- Holds a radiator's pressure cap. Datum: the outer face of the 4 mm tank roof.
- The cap's valve is 32 mm across; its rubber face rests 1.75 mm up when free and is pressed down with 50 N.
- A 46 mm rim seal, free face 19.8 mm up, is pressed down with 90 N.
- Two opposite fingers, 12 mm wide and 1.5 thick, reach in to 25 mm radius from legs that stand 57 mm apart inside. Closed, their upper faces are 16 mm up. They enter from above, 120° back from closed.
- On opening, the cap must first be held 2.5 mm higher, valve unseated and rim still sealed, until it is pushed down again.
- Released coolant leaves between the seals by a 9 mm tube.
- 100 °C glycol, 70 kPa.
- 1,500 a year.

Two seats decide the heights. The valve seat is 2 mm up and the rim 20, which squeezes the rubbers by 0.25 and 0.2 mm. The throat is 28 mm, so the valve has a 2 mm land. A funnel narrows the 41 mm bore to 33 and centres the valve to within 0.5 mm.

The fingers hook under a lip 56 mm across. They drop through two 15 mm notches that stay outside the rim seal. Under the lip the closed track is 16 mm up. From there a ramp climbs 2.5 mm over 40° to a pocket. Beyond the pocket the track is 1.5 mm lower, and this step is the catch that stops the cap until it is pressed.

The overflow hole is 7 mm up, between the seats. The neck is turned from 6061, its cams are milled from below, and a 36 mm spigot locates it in the roof for welding.

The model, in CadQuery:

```python
"""Filler neck. Each finger drops through a notch, is pressed past a catch into a pocket, and is drawn down a ramp to a stop.
On the way back the wave spring lifts it into the pocket, behind the catch: the valve is then off its seat
and the upper seal still on the rim, so the pressure goes down the overflow."""

from math import atan2, cos, degrees, hypot, radians, sin
import cadquery as cq

TANK_T = 4
WELD_GAP = 0.15
NIPPLE = 9, 5, 38, 8, 18
NECK_D, NECK_H, NECK_BORE, THROAT_D, SEAT_Z, SPIGOT_D, OVERFLOW_Z = 47, 20, 41, 28, 2, 36, 7
PILOT_D, PILOT_Z = 33, 8  # a funnel leads the valve into this bore, which centres it on the seat
LIP_D, LIP_Z, TRACK_Z, TRACK_R, TRACK_W = 56, 14, 16, 29, 10
TRACK_END, RAMP_FROM, POCKET_FROM, POCKET_TO, CAP_TURN, NOTCH_W = -7, 20, 60, 80, 120, 15
RAMP_R = TRACK_R / cos(radians(POCKET_FROM - RAMP_FROM) / 4)  # the ramp's two straights are tangent to the track
POCKET_Z, CATCH_Z = TRACK_Z + 2.5, TRACK_Z + 1
RAMP = (RAMP_FROM, TRACK_Z), ((RAMP_FROM + POCKET_FROM) / 2, (TRACK_Z + POCKET_Z) / 2), (POCKET_FROM, POCKET_Z)


def polar(r, angle, z=0):
    """The point at a radius, an angle in degrees and a height."""
    return cq.Vector(r * cos(radians(angle)), r * sin(radians(angle)), z)


def arc_slot(start, end, top):
    """A round-ended slot along the track, from the underside of the lip up to top."""
    inner, outer, middle = TRACK_R - TRACK_W / 2, TRACK_R + TRACK_W / 2, (start + end) / 2
    start_tip = polar(TRACK_R, start) + polar(TRACK_W / 2, start - 90)
    end_tip = polar(TRACK_R, end) + polar(TRACK_W / 2, end + 90)
    first = polar(inner, start)
    return (
        cq.Workplane("XY", origin=(0, 0, LIP_Z))
        .moveTo(first.x, first.y)
        .threePointArc(polar(inner, middle).toTuple()[:2], polar(inner, end).toTuple()[:2])
        .threePointArc(end_tip.toTuple()[:2], polar(outer, end).toTuple()[:2])
        .threePointArc(polar(outer, middle).toTuple()[:2], polar(outer, start).toTuple()[:2])
        .threePointArc(start_tip.toTuple()[:2], first.toTuple()[:2])
        .close()
        .extrude(top - LIP_Z)
    )


r, bore = PILOT_D / 2, NECK_BORE / 2
neck = (
    cq.Workplane("XZ")
    .polyline([
        (THROAT_D / 2, -TANK_T), (SPIGOT_D / 2, -TANK_T), (SPIGOT_D / 2, 0), (NECK_D / 2, 0),
        (NECK_D / 2, LIP_Z), (LIP_D / 2, LIP_Z), (LIP_D / 2, NECK_H), (bore, NECK_H),
        (bore, PILOT_Z + bore - r), (r, PILOT_Z), (r, SEAT_Z), (THROAT_D / 2, SEAT_Z),
    ])
    .close()
    .revolve(360, (0, 0, 0), (0, 1, 0))
)

notch = (
    cq.Workplane("XY", origin=(TRACK_R - TRACK_W / 2, 0, LIP_Z))
    .box(2 * TRACK_W, NOTCH_W, NECK_H - LIP_Z, centered=(False, True, False))
    .edges("|Z")
    .fillet(TRACK_W / 4)
)

for turn in 0, 180:
    for start, end, z in (TRACK_END, CAP_TURN, TRACK_Z), (POCKET_FROM, POCKET_TO, POCKET_Z), (POCKET_TO, CAP_TURN, CATCH_Z):
        neck = neck.cut(arc_slot(turn + start, turn + end, z))
    neck = neck.cut(notch.rotate((0, 0, 0), (0, 0, 1), turn + CAP_TURN))
    ramp = [polar(RAMP_R, turn + angle, z) for angle, z in RAMP]
    for foot, head in zip(ramp, ramp[1:]):
        start = foot - (head - foot) * ((foot.z - TRACK_Z) / (head.z - foot.z))  # where this straight would leave the track
        run = head - start
        slot = (
            cq.Workplane("XY", origin=((start.x + head.x) / 2, (start.y + head.y) / 2, TRACK_Z))
            .slot2D(hypot(run.x, run.y) + TRACK_W, TRACK_W, degrees(atan2(run.y, run.x)))
            .val()
        )
        neck = neck.cut(cq.Workplane(obj=cq.Solid.extrudeLinear(slot, [], run)))

overflow = (
    cq.Workplane("XZ", origin=(0, NECK_D / 2, OVERFLOW_Z))
    .circle(NIPPLE[0] / 2 + WELD_GAP)
    .extrude(NECK_D / 4, both=True)
)
neck = neck.cut(overflow)

result = neck
```
